- Floor of a dark 65 °C chamber and bed of its plate stage. Positions are x/y in mm from the centre plane and fascia plane.
- Posts below, M4: -185/30, -175/300, 185/92, 175/300.
- Rails on top: x ±170, M3 every 50 from y 0 to 250. Stop pins, 4 mm: -160/-9.35, -160/259.35.
- Belt motor below, -140/300: pilot 22, M3 on 31 square, 3 mm take-up. Idler, M3: -140/-3.
- Hood around it: inner faces x ±195, y 324. Each side has M3 screws at y 50, 170, 305 and a 3 mm pin at y 110, all 3 below the top.
- Door frame, M3 from below: -146/-23, 28/-23; its front is y -30.
- Pressed 14 mm light probes: 21/78, 47/78.
- Sensor, M3 from below: -40/275. Cable grommet, 20 mm: -106/164; clip, M3: -96/185.
- Heater foils underneath.
- Hand load: 10 N at y -170.
- Instrument limit 35 kg; 400 yearly.

Rails, motor, probes and hood all take their position from this one plate. It is 6 mm aluminium 6061-T6 tooling plate, laser-cut, then drilled, tapped and reamed. The flat stock gives the rails a true seat, and aluminium spreads the heat of the foils below. Steel would add 0.83 dm³ x 5.15 kg/dm³ = 4.3 kg. Black anodising absorbs stray light.

The hand load hardly stresses it: at the probe holes, 10 N x 248 mm / (362 x 6² / 6 mm³) = 1.1 MPa. The thickness serves the threads instead. M3 gets two diameters from above, and the hood's M3 holes in the edge keep 1.5 mm of metal on either side.

The plate is 390 mm wide to fill the hood, and reaches forward to y -29 to carry the door frame.

Holes for stop and hood pins are reamed 0.02 mm under size for a press fit. The motor has slots and a 25.1 mm bore, so it can slide 3 mm to tighten the belt.

The model, in build123d:

```python
"""Deck."""

from build123d import *

X, Y, Z = Vector(1, 0, 0), Vector(0, 1, 0), Vector(0, 0, 1)
SIDES = (-1, 1)
CUT = Mode.SUBTRACT
STANDING = (Align.CENTER, Align.CENTER, Align.MIN)
CLEAR = {2.5: 2.9, 3: 3.4, 4: 4.5, 5: 5.5}  # clearance holes
DOOR_AXIS = (-23, 143)
FRAME_X = (-152, 40)
DECK_Z, DECK_TOP, DECK_HALF, DECK_FRONT, DECK_REAR = 118, 124, 195, -29, 324
POSTS = [(-185, 30), (-175, 300), (185, 92), (175, 300)]
HOOD_SCREWS = (50, 170, 305)
HOOD_PIN, HOOD_PIN_Y = 2.98, 110  # two dowels bring the hood back to its aligned place
HOME = 115
REACH = 125
Y_TRAVEL = 230
RAIL_H = 13
BLOCK_L = 34.7
Y_RAIL_X = 170
Y_RAIL = 275
SADDLE_T = 5
Y_BELT_X, Y_DRIVE, Y_IDLER, X_BELT_Y, X_DRIVE, X_IDLER = -140, 300, -3, 26, -105, 165
TAKE_UP = 3
SENSOR_Y = (-40, 275)
DOWEL = 3.98
FLEX_X, FLEX_ENTRY_Y, FLEX_DECK_Y, FLEX_SADDLE_Y, FLEX_SCREW = -106, 164, 185, 55, 10
PROBE_X = -4
PROBE_Y = 78
PROBE_PITCH = 51
LOW_PROBE_X = 21
LARGE_PITCH = 31
PILOT = 22.1


def seat(at, out=Z, x=None):
    return Location(Plane(origin=at, x_dir=x, z_dir=out))


def point(place, *at):
    return (place * Pos(*at)).position


def square(pitch, x=0, y=0):
    return [(x + a * pitch / 2, y + b * pitch / 2) for a in SIDES for b in SIDES]


def level(spots, z):
    return [(x, y, z) for x, y in spots]


SADDLE_AT = Pos(0, HOME + REACH, DECK_TOP + RAIL_H)
Y_RAILS = [seat((s * Y_RAIL_X, HOME + REACH - Y_TRAVEL / 2, DECK_TOP), Z, Y) for s in SIDES]
Y_STOPS = [(10 - Y_RAIL_X, y) for y in (HOME + REACH + BLOCK_L / 2 + 2, HOME + REACH - Y_TRAVEL - BLOCK_L / 2 - 2)]
BELTS = [seat((Y_BELT_X, Y_DRIVE, DECK_TOP), Z, -Y), SADDLE_AT * Pos(X_DRIVE, X_BELT_Y, SADDLE_T)]
SPANS = (Y_DRIVE - Y_IDLER, X_IDLER - X_DRIVE)
IDLERS = [p * Pos(span, 0) for p, span in zip(BELTS, SPANS)]
PROBES = [(PROBE_X + k * PROBE_PITCH, PROBE_Y) for k in (0, 1)]
LOW_PROBES = [(LOW_PROBE_X, PROBE_Y), PROBES[1]]
FLEX_CLIPS = [Pos(FLEX_X, FLEX_DECK_Y, DECK_TOP), SADDLE_AT * Pos(FLEX_X, FLEX_SADDLE_Y, SADDLE_T)]
HOOD_PINS = [seat((s * DECK_HALF, HOOD_PIN_Y, (DECK_Z + DECK_TOP) / 2), s * X) for s in SIDES]
FRAME_FEET = [(x, DOOR_AXIS[0]) for x in (FRAME_X[0] + 6, FRAME_X[1] - 12)]


def box(x0, x1, y0, y1, z0, z1, r=0, mode=Mode.ADD):
    """A block between those planes, its upright corners rounded by r."""
    with BuildSketch(Plane.XY.offset(z0)) as outline:
        with Locations(((x0 + x1) / 2, (y0 + y1) / 2)):
            RectangleRounded(abs(x1 - x0), abs(y1 - y0), r) if r else Rectangle(abs(x1 - x0), abs(y1 - y0))
    extrude(outline.sketch, z1 - z0, dir=Z, mode=mode)


def rods(points, d, length, way=Z, mode=Mode.ADD):
    with Locations(*[seat(p, way) for p in points]):
        Cylinder(d / 2, length, align=STANDING, mode=mode)


def holes(points, d, depth, way=-Z):
    rods(points, d, depth, way, CUT)


def take_up(place, t):
    """Slots in which a belt's motor slides to tighten it."""
    with BuildSketch(Plane(place)) as slots:
        with Locations(*square(LARGE_PITCH)):
            SlotCenterToCenter(TAKE_UP, CLEAR[4])
    extrude(slots.sketch, -t, mode=CUT)


def rail_holes(length, step=25):
    return [(x + 12.5 - length / 2, 0) for x in range(0, length - 24, step)]


t = DECK_TOP - DECK_Z
with BuildPart() as deck:
    box(-DECK_HALF, DECK_HALF, DECK_FRONT, DECK_REAR, DECK_Z, DECK_TOP, 3)
    holes(level(POSTS, DECK_TOP), CLEAR[4], t)
    holes([point(p, *h, 0) for p in Y_RAILS for h in rail_holes(Y_RAIL, 50)] + [IDLERS[0].position, point(FLEX_CLIPS[0], FLEX_SCREW, 0, 0)], 3, t)
    holes([(FLEX_X, FLEX_ENTRY_Y, DECK_TOP)], 20, t)
    holes(level([*FRAME_FEET, SENSOR_Y], DECK_TOP), CLEAR[3], t)
    holes(level(Y_STOPS, DECK_TOP), DOWEL, t)
    holes(level(LOW_PROBES, DECK_TOP), 14, t)
    holes([BELTS[0].position], PILOT + TAKE_UP, t)
    take_up(BELTS[0], t)
    for s, pin in zip(SIDES, HOOD_PINS):
        holes([(s * DECK_HALF, y, DECK_Z + t / 2) for y in HOOD_SCREWS], 3, 8, -s * X)
        holes([pin.position], HOOD_PIN, 7, -s * X)

result = deck.part
```
